- Holds the root of a removable cloth tail fin on the hull of a helium blimp.
- Datum: the middle of the fin's root on the skin. The hull is straight along the root for at least 410 mm each way. It holds gas and may not be pierced.
- The fin is 0.1 mm cloth, square to the skin, and its root edge ends 2 mm above the skin. One face carries a loop tape 820 mm long and 0.5 mm thick, from 8 to 28 mm above the skin.
- Two M5 nylon screws pass through fin and part, 385 mm each side of the datum and 18 mm up.
- Two struts with 4.5 mm rubber tips stand at the root, 237 mm forward and 353 mm aft, on the fin's other face. Each presses toward the hull with up to 19 N, and must not rub the skin.
- The fin is taken off for transport. Weight at the tail must stay low.
- Yearly need: 240.

The fin already carries loop tape, so the natural partner is hook tape. It spreads the hold over 820 × 20 mm, and the two screws only secure the ends.

The tape is 0.5 mm thick, laser cut flat with its two 5.5 mm holes, then folded to an L. The hooks are on the inside of the fold. The 28 mm web therefore turns its hooks to the fin and ends level with the top of the loop tape. The 20 mm foot turns its smooth back to the hull, where it can be bonded without a stitch through the gas skin.

The foot runs under the fin to the side where the struts stand. Their tips reach less than 5 mm from the fin's middle, so they land on the tape, and their 19 N goes into the bonded foot and not onto bare skin.

The part in build123d (millimetres):

```python
"""Root strip. An L of hook tape with the hooks inside the fold: its foot lies under the fin with the smooth back bonded to the hull, and the hooks of its web face the fin."""

import math
from build123d import *

FIN_CLOTH = 0.1  # ripstop nylon of 50 g/m2
ROOT_LENGTH = 820
ROOT_CLOTH = 0.5
ROOT_FOOT = 20
ROOT_WEB = 28
ROOT_SCREW_AT = 385
ROOT_SCREW_HEIGHT = 18
CLEAR = {2: 2.4, 3: 3.6, 5: 5.5, 6: 6.6, 8: 8.4, 12: 12.4, 22: 22.4, 34: 34.5}  # clearance holes


def sin(degrees):
    return math.sin(math.radians(degrees))


def cos(degrees):
    return math.cos(math.radians(degrees))


def solve(rising, low, high):
    """Where a function that rises from low to high passes 0."""
    for _ in range(50):
        middle = (low + high) / 2
        low, high = (middle, high) if rising(middle) < 0 else (low, middle)
    return low


class Course:
    """A smooth line. A leg is (radius, slope at its end) or (length, None); a run is a distance along it, an offset lies to its left."""

    def __init__(self, start, slope, legs):
        self.legs, self.marks = [], [0]
        for size, end in legs:
            turn = 0 if end is None else end - slope
            length = size * math.radians(abs(turn)) if turn else size
            self.legs.append((start, slope, turn, length))
            self.marks.append(self.marks[-1] + length)
            start, slope = self.at(self.marks[-1]), slope + turn
        self.length = self.marks[-1]

    def leg(self, run):
        return max(k for k in range(len(self.legs)) if self.marks[k] <= run or k == 0)

    def slope(self, run):
        k = self.leg(run)
        _, slope, turn, length = self.legs[k]
        return slope + turn * (run - self.marks[k]) / length

    def at(self, run, offset=0):
        k, now = self.leg(run), self.slope(run)
        (x, y), slope, turn, length = self.legs[k]
        if turn:
            radius = length / math.radians(turn)
            x, y = x + radius * (sin(now) - sin(slope)), y - radius * (cos(now) - cos(slope))
        else:
            x, y = x + (run - self.marks[k]) * cos(slope), y + (run - self.marks[k]) * sin(slope)
        return x - offset * sin(now), y + offset * cos(now)

    def run_to(self, x):
        return solve(lambda run: self.at(run)[0] - x, 0, self.length)

    def edges(self, first, last, offset=0):
        runs = [first, *(m for m in self.marks if first + 1e-6 < m < last - 1e-6), last]
        spans = [(self.at(a, offset), self.at((a + b) / 2, offset), self.at(b, offset), self.legs[self.leg((a + b) / 2)][2]) for a, b in zip(runs, runs[1:])]
        return [Edge.make_three_point_arc(a, b, c) if turn else Edge.make_line(a, c) for a, b, c, turn in spans]

    def band(self, first, last, low, high):
        """The face between two offsets."""
        ends = [Edge.make_line(self.at(run, low), self.at(run, high)) for run in (first, last)]
        return Face(Wire([*self.edges(first, last, low), *self.edges(first, last, high), *ends]))

    def across(self, run, z=0):
        """The plane square to the line: its x is the offset, its y the z of the drawing."""
        return Plane((*self.at(run), z), x_dir=(-sin(self.slope(run)), cos(self.slope(run)), 0), z_dir=(cos(self.slope(run)), sin(self.slope(run)), 0))


ROOT_FOLD = 1.5 * ROOT_CLOTH
FIN_ROOT = FIN_CLOTH / 2 + ROOT_CLOTH
ROOT_COURSE = Course((ROOT_FOOT - FIN_ROOT - ROOT_CLOTH, ROOT_CLOTH / 2), 180, [(ROOT_FOOT - 2 * ROOT_CLOTH, None), (ROOT_FOLD, 90), (ROOT_WEB - 2 * ROOT_CLOTH, None)])

with BuildPart() as strip:
    extrude(Plane.YZ * ROOT_COURSE.band(0, ROOT_COURSE.length, -ROOT_CLOTH / 2, ROOT_CLOTH / 2), ROOT_LENGTH / 2, both=True)
    with Locations(Plane.XZ), Locations((-ROOT_SCREW_AT, ROOT_SCREW_HEIGHT), (ROOT_SCREW_AT, ROOT_SCREW_HEIGHT)):
        Cylinder(CLEAR[5] / 2, ROOT_FOOT, mode=Mode.SUBTRACT)

result = strip.part
```
